Along the top of each wall of a gantry router runs a 3250 mm gear rack, 24 x 24 mm, which needs a true seat 20 mm above the wall, parallel to the guide rail beside it and in two equal lengths; that makes 80 pieces a year. Measured outward from the wall's middle, the rack's M6 screws lie at 60 mm, every 125 mm along it, and its back face at 68 mm; the pinion pushes it with up to 3650 N lengthways and 1330 N outward. Nothing may stand inside 35 mm, where the pinion's screw passes, or beyond 78 mm, where a bellows folds. The wall is a welded tube frame and isn't straight enough to seat a rack.

The wall can't be made straight, so its seat is machined after the wall is finished. I weld on S235 flat, 30 x 25 mm and 1625 mm long, and mill it down to 20 mm once the frame has been stress-relieved. Milled together with the guide rail's seat, in one setting, it lies parallel to the rail.

Outside 68 mm the cutter leaves a shoulder 3 mm high and 7 mm wide. The rack's back lies against it, so the 1330 N from the teeth goes into solid steel and not into the screws, and the fitter needs no straightedge.

Thirteen M6 threads go right through the 20 mm. The first is 62.5 mm from the end, so the 125 mm spacing carries on across the joint between two lengths.

The model, in OpenSCAD:

```openscad
// Y rack pad, along z about its middle. It stands on the wall at y = 0, y up;
// x = 0 is the line of the screws, 60 mm outward from the wall's middle,
// and +x points outward, to the shoulder.

$fn = 96;

SHOULDER = 3;

// a welded flat, milled down to h; beyond edge it keeps a shoulder
w = 30;
h = 20;
length = 1625;
edge = 8;

RACK_PITCH = 125;
RACK_SCREW = 6;
eps = 0.01;

function row(pitch, count, middle = 0) =
    [for (k = [0 : count - 1]) middle + pitch * (k - (count - 1) / 2)];

module profile() {
    polygon([
        [-w / 2, 0],
        [w / 2, 0],
        [w / 2, h + SHOULDER],
        [edge, h + SHOULDER],
        [edge, h],
        [-w / 2, h]
    ]);
}

module rack_pad_holes() {
    for (z = row(RACK_PITCH, floor(length / RACK_PITCH)))
        translate([0, -eps, z])
            rotate([-90, 0, 0])
                cylinder(d = RACK_SCREW, h = h + 2 * eps);
}

difference() {
    linear_extrude(height = length, center = true)
        profile();
    rack_pad_holes();
}
```
